Between each steel rail of a feeding boat's frame and the plastic hull below it goes a soft layer, which is this part. It spreads the load and stops the steel from chafing the deck.

The rail is 30 mm wide. Measured from amidships, it bears on the deck from 310 mm forward to 490 mm aft. Three threaded inserts stand in the deck on the rail's centreline, at 204 mm forward, 150 mm aft and 425 mm aft. Their heads are 18 mm across and 1.5 mm high. The middle bolt clamps the rail hard on its insert's head. The hull shrinks and grows about that bolt, so the outer heads may sit up to 5 mm out of place lengthwise.

Each rail carries up to 500 N in waves. Sun, water and fish oil reach the joint. Yearly need: 800.

The thickness follows from the middle bolt. The rail is clamped on a head 1.5 mm high, so a 1.5 mm layer just fills the gap along the rest of the rail.

It covers the rail's full bearing length, 800 x 30 mm. Spread over that area, 500 N is only about 0.02 MPa, so a plain sheet will do.

The middle opening is round, 19 mm, and locates the pad on its insert. The outer two are 29 x 20 mm with round corners. That gives each head 5.5 mm of play lengthwise, against the 5 mm asked for, and leaves a 5 mm strip of rubber on either side.

EPDM stands sun and water well; fish oil swells it somewhat. The insert's head takes the bolt's grip, so the layer lies unclamped and oil can creep in from its edges, but rail and deck cover its faces, and a swollen layer still keeps the steel off the plastic. At 800 a year a steel-rule die pays, and it cuts outline and openings in one stroke.

The model, in build123d:

```python
"""Rail pad."""

from build123d import *

RAIL_NUT = (8, 13, 18, 1.5, 16)
RAIL_W = 30
RAIL_FRONT_X = -310
RAIL_END_X = 490
RAIL_BOLTS_X = (-204, 150, 425)  # the middle bolt clamps the rail, and the hull grows and shrinks about it
PAD_SLOT = (29, 20, 9)
RAIL_PAD_T = RAIL_NUT[3]


def outline(*corners, holes=(), slots=()):
    """A sketch through corners (x, y) or (x, y, radius), with holes (x, y, d) and slots (x, y, length, width, angle)."""
    with BuildSketch() as sketch:
        Polygon(*[c[:2] for c in corners], align=None)
        for x, y, radius in [c for c in corners if len(c) == 3]:
            fillet(sketch.vertices().sort_by_distance((x, y, 0))[0], radius)
        for x, y, d in holes:
            with Locations((x, y)):
                Circle(d / 2, mode=Mode.SUBTRACT)
        for x, y, length, width, angle in slots:
            with Locations((x, y)):
                SlotOverall(length, width, rotation=angle, mode=Mode.SUBTRACT)
    return sketch.sketch


def both_sides(*corners):
    """Corners on the +y side, from front to back, completed by their mirror images."""
    return [*corners, *[(c[0], -c[1], *c[2:]) for c in reversed(corners) if c[1]]]


with BuildPart() as pad:
    with BuildSketch():
        add(outline(*both_sides((RAIL_FRONT_X, RAIL_W / 2, 3), (RAIL_END_X, RAIL_W / 2, 3)), holes=[(RAIL_BOLTS_X[1], 0, RAIL_NUT[2] + 1)]))
        with Locations(*[(x, 0) for x in RAIL_BOLTS_X[::2]]):
            RectangleRounded(*PAD_SLOT, mode=Mode.SUBTRACT)
    extrude(amount=RAIL_PAD_T)

result = pad.part
```
